While a pool robot is stored, a screw cap shuts its cable socket. Design the seal inside that cap. Measured from the cap's open end, the M32 x 1.5 thread runs to 13 mm deep, then a plain bore of 30.5 diameter goes on to a flat floor at 16. The socket's end is a flat rim, 22 inside and 32 outside over its thread. It must press on the seal before the cap's thread runs out. The cap is turned by hand, and the seal must not drop out when the cap hangs loose. While the robot cleans, the cap trails in chlorinated water down to 3 m; on land it sees sun. We need 20,000 a year.

The rim is flat, so a plain disc seals it, die-cut from soft EPDM sheet of 40 Shore A. It is 31 across in a bore of 30.5, and that half millimetre holds it without glue.

The thickness follows from the thread. I want a squeeze of about a fifth. At 40 Shore A that takes roughly 250 N on the rim and, with friction, 2.5 N m on the cap, which a hand can reach; the common 60 Shore A sheet would ask about twice as much, too much for many hands. A 4 mm disc squeezed to 3.2 stops the rim at 16 - 3.2 = 12.8, just inside the thread's end at 13. A 3 mm disc would need the rim at 13.6, where there is no thread left, so it would never be squeezed enough. A full disc rather than a ring also covers the socket's contacts and leaves no offcut from the middle.

CAD program (OpenSCAD, mm):

```openscad
// Cap seal. The socket's rim squeezes it by a fifth. Its origin lies on the face toward the socket, 12 from the cap's open end, and Z points to the cap's floor

$fn = 96;

SOCKET_THREAD = 32;
CAP_SEAL_T = 4;

cylinder(d = SOCKET_THREAD - 1, h = CAP_SEAL_T);
```
